Weeds wind themselves round anything that sticks out of a paddy robot's wheel, so the wheel's centre needs a smooth cover that a grower can take off with one key. From the wheel's flat outer face, a 12 mm shaft stands out 16 mm with an M5 thread in its end. Around it, on a 46 mm circle, are four screw heads on 10 mm washers, 3.8 mm high in all. A standard push-in plug for a 16 mm hole will close the front. There is no load beyond knocks and dragging stems, but constant sun and water; the yearly number is 100.

One central screw in the shaft's end is the simplest fixing, and the cover hides everything else. The base is 61 mm wide and 8 mm thick, with four pockets, 11 mm wide and 4.4 mm deep, over the wheel's screw heads. A nose tapering to 33 mm, 22 mm high, encloses the shaft. Its front edge is rounded 3 mm so that stems slide off.

Inside, a 12.5 mm bore clears the shaft and opens into a 16 mm recess at 16.2 mm. The screw's washer lies there, a wide M5 one of 15 mm, since a plain one of 10 mm would drop through the bore. It nips the plastic by 0.2 mm and then stops on the shaft's end, so that hard tightening cannot crush the cap. The plug closes the recess over the screw.

ASA is used for the sun. It is printed standing on its seat without support: the pockets are small enough to bridge, and the recess widens upward.

The model, in build123d:

```python
"""Hub cap."""

from math import cos, radians, sin
from build123d import *

WHEEL_OUT_W = 287
WHEEL_PCD = 46
CAP_D, CAP_T, CAP_NOSE_D, CAP_H = 61, 8, 33, 22
CAP_RECESS_D = 16  # for the centre screw, under a blanking plug
SHAFT_D = 12
SHAFT_TO = 303


def polar(r, angle, origin=(0, 0)):
    return origin[0] + r * cos(radians(angle)), origin[1] + r * sin(radians(angle))


def posts(points, d, z0, z1, mode=Mode.ADD, plane=Plane.XY):
    with Locations(*[plane.location * Pos(x, y, (z0 + z1) / 2) for x, y in points]):
        Cylinder(d / 2, z1 - z0, mode=mode)


def holes(points, d, z0, z1, plane=Plane.XY):
    posts(points, d, z0, z1, Mode.SUBTRACT, plane)


def outline(points, radius=0, plane=Plane.XY):
    with BuildSketch(plane) as sketch:
        with BuildLine():
            Polyline(*points, close=True)
        make_face()
        if radius:
            fillet(sketch.vertices(), radius)
    return sketch.sketch


def lathe(points):
    """Revolves a profile of (diameter, z) about z."""
    revolve(outline([(d / 2, z) for d, z in points], plane=Plane.XZ), Axis.Z)


CAP_SEAT = SHAFT_TO - WHEEL_OUT_W + 0.2  # the washer nips the cap, then stops on the shaft

with BuildPart() as cap:
    lathe([(SHAFT_D + 0.5, 0), (CAP_D, 0), (CAP_D, CAP_T - 2), (CAP_D - 4, CAP_T), (CAP_NOSE_D + 2, CAP_T), (CAP_NOSE_D, CAP_H), (CAP_RECESS_D, CAP_H),
           (CAP_RECESS_D, CAP_SEAT), (SHAFT_D + 0.5, CAP_SEAT)])
    fillet(cap.edges().group_by(Axis.Z)[-1].sort_by(SortBy.RADIUS)[-1], 3)
    holes([polar(WHEEL_PCD / 2, a) for a in range(0, 360, 90)], 11, 0, 4.4)

result = cap.part
```
